An emergency ball bearing catches the pump's shaft if its magnetic suspension fails. It sits in the top of a fixed column, flush with the column's end face, and could fall out when the pump is mounted upside down. Design what keeps it in.

The bearing is 35 x 47 x 7 mm, and only its outer ring may be touched. The column's end face reaches from the bearing out to 62 mm diameter and has four M3 threads, 7 mm deep, on a 54 mm circle. The shaft is 34.7 mm across up to 4 mm above that face, then 40 mm. The rotor spins around all this with a 68 mm bore.

With the pump on its side, the landed shaft rests on the bearing with 45 N × 117/153.5 = 34 N. Assume it can drag the bearing endways as hard. Bearings are renewed after several landings. Nitrogen flows past, and some chlorine-bearing gas may get there. Quantity: 300 a year.

All this needs is a flat ring that overlaps the bearing's outer ring and comes off easily. I turn it from 304 tube, which stands the gas without plating.

The bore is 43 mm. It covers the outer 2 mm of the bearing's radius, leaves the inner ring free to spin, and clears the 34.7 mm shaft by 4.15 mm all round. The outside is 64 mm, which leaves 2 mm to the rotor.

Four countersunk M3 screws hold the ring and centre it as they are tightened. Their 6.7 mm countersinks fit between bore and rim with at least 1.3 mm of metal on either side. At 3 mm thick, the ring stays 1 mm below the wider part of the shaft and keeps 1.3 mm of straight hole under each countersink. The load of 34 N is under 9 N a screw, so strength decides nothing here. Edges are broken by 0.3 mm.

The part in CadQuery (millimetres):

```python
"""Upper retainer."""

import cadquery as cq

CLEAR = {3: 3.4, 4: 4.5, 5: 5.5, 6: 6.6, 8: 9}

RETAINER_T = 3

result = (
    cq.Workplane("XY")
    .circle(32)
    .circle(21.5)
    .extrude(RETAINER_T)
    .edges("%CIRCLE")
    .chamfer(0.3)
    .faces(">Z")
    .workplane(origin=(0, 0, 0))
    .polarArray(27, 0, 360, 4)
    .cskHole(CLEAR[3], 2 * 1.12 * 3, 90)
)
```
